Design the guard that keeps hands off a horizontal furnace shell. The shell is 422 mm across and 940 mm long, and reaches an estimated 190 °C in the middle. The guard should stay below 80 °C by natural air flow alone, and a 12 mm test finger must not pass through it or under its long edges.

Fourteen metal spacers stand 15 mm off the shell, tapped M4. They lie 440 mm either side of mid-length, at the top and at 46.5°, 93° and 139.6° down each side. Between the two sets the stainless shell grows by 2.2 mm.

Below, the painted base has a shoulder on each side that slopes down and outward at 45°. It crosses a radius of 226 mm at 151.5° from the top. Warm air from the base rises between the shoulders and the shell. The guard must be earthed through its spacers. Build rate is 60 a year.

A finger must stay out while air passes freely, so this is one perforated sheet, rolled to 226 mm inside radius to sit on the spacers. It wraps 299° and ends 7 mm from each shoulder: open to air, too narrow for a 12 mm finger.

At an open end, the 15 mm gap between guard and shell would let a 12 mm finger in to touch steel at well over 100 °C. Each end therefore has a ring of the same sheet welded inside it, 9 mm deep, which leaves 6 mm to the shell. Seven notches in the ring, 10 mm wide, let it slide on past the spacers, which are 8.1 mm across corners. The notches run the ring's full depth, so it is cut as eight flat arcs and welded in a jig.

The rim of the furnace's end plate stands 3 mm out past each ring, still within a finger's reach. The designer of the end covers is asked for a collar on each, 8 mm high and 3 mm clear of that rim.

The holes are 4 mm squares at 8 mm pitch, which opens a quarter of the sheet. There are about 17,200 of them, so a cluster tool punches many at each stroke. I estimate 70 °C on the guard, to be tested.

DC01 steel, 1.21 mm thick, rolls easily and gives about 8 kg. It is powder-coated, with the spacers' seats left bare for the earth path.

The guard stays cooler than the shell and grows only 880 × 12×10⁻⁶ × 50 = 0.5 mm. Each end must therefore give about 0.8 mm. The screw slots are 4.5 × 6 mm, long way along the furnace, and allow an M4 screw 1 mm each way. They replace squares of the same pattern.

The model, in build123d:

```python
"""Guard. One perforated sheet, rolled from shoulder to shoulder, with a ring inside each end. z runs along the furnace's axis from mid-length, and y is up."""

from math import degrees
from build123d import *

LENGTH = 940  # of base, shell and guard alike
TOP = 90
SHELL_R = 211
SPACER_L = 15
GUARD_T = 1.21
GUARD_R = SHELL_R + SPACER_L  # inside
GUARD_HOLE, GUARD_PITCH = 4, 8
GUARD_COLUMNS = 117
GUARD_ROWS, GUARD_MARGIN = 73, 4  # each side of the row on the top line; the sheet ends 7 from the shoulders, too near for a finger
GUARD_STEP = degrees(GUARD_PITCH / (GUARD_R + GUARD_T / 2))
GUARD_SCREW_X, GUARD_SCREW_ROWS = 440, 23
GUARD_SLOT = (4.5, 6)  # under each screw's head: the shell grows more than the guard
RING_DEPTH, RING_NOTCH = 9, 10  # an end ring leaves 6 to the shell; its notches pass the spacers, 8.1 across, but no finger


def rolled_section(r, t, z0, z1, angle):
    """Section of a sheet that is rolled about z at the inside radius r."""
    with BuildSketch(Plane.XZ.rotated((0, 0, angle))) as section:
        with Locations((r, z0)):
            Rectangle(t, z1 - z0, align=Align.MIN)
    return section.sketch


def opened(strip, across):
    """A strip's first edge face, its skin and its last edge face."""
    faces = strip.faces().sort_by(across)
    return faces[0], Shell(faces[1:-1]), faces[-1]


def perforated(rows):
    """One sheet from a pattern of (place, opened strip) that lie edge to edge."""
    (first_place, first), (last_place, last) = rows[0], rows[-1]
    skins = [face for place, strip in rows for face in (place * strip[1]).faces()]
    return Solid(Shell([first_place * first[0], *skins, last_place * last[2]]))


def guard_strip(start, end, screwed=False, ring=None):
    """One row of the guard, from start to end in pitches about its line of holes. ring: start and end of its end rings, where a notch cuts them short."""
    with BuildPart() as part:
        revolve(rolled_section(GUARD_R, GUARD_T, -LENGTH / 2, LENGTH / 2, start * GUARD_STEP), Axis.Z, (end - start) * GUARD_STEP)
        if not screwed:  # a screwed row lies wholly within the notches
            ring_start, ring_end = ring or (start, end)
            for z in (-LENGTH / 2, LENGTH / 2 - GUARD_T):
                section = rolled_section(GUARD_R - RING_DEPTH, RING_DEPTH, z, z + GUARD_T, ring_start * GUARD_STEP)
                revolve(section, Axis.Z, (ring_end - ring_start) * GUARD_STEP)
        with BuildSketch(Plane.YZ.offset(GUARD_R)):
            with GridLocations(0, GUARD_PITCH, 1, GUARD_COLUMNS):
                Rectangle(GUARD_HOLE, GUARD_HOLE)
            if screwed:
                with GridLocations(0, 2 * GUARD_SCREW_X, 1, 2):
                    Rectangle(*GUARD_SLOT)
        extrude(amount=2 * GUARD_T, both=True, mode=Mode.SUBTRACT)
    return part.part


edge = 0.5 + GUARD_MARGIN / GUARD_PITCH
first, last = opened(guard_strip(-edge, 0.5), Axis.Y), opened(guard_strip(-0.5, edge), Axis.Y)
plain, screwed = opened(guard_strip(-0.5, 0.5), Axis.Y), opened(guard_strip(-0.5, 0.5, screwed=True), Axis.Y)
notch = degrees(RING_NOTCH / 2 / (GUARD_R - RING_DEPTH)) / GUARD_STEP  # half its width in pitches: it reaches into the rows beside a screwed one
before, after = [opened(guard_strip(-0.5, 0.5, ring=ring), Axis.Y) for ring in ((-0.5, 1 - notch), (notch - 1, 0.5))]
special = {GUARD_SCREW_ROWS - 1: before, 0: screwed, 1: after}
rows = [first, *[special.get(k % GUARD_SCREW_ROWS, plain) for k in range(1 - GUARD_ROWS, GUARD_ROWS)], last]

result = perforated([(Rot(0, 0, TOP + k * GUARD_STEP), row) for k, row in enumerate(rows, -GUARD_ROWS)])
```
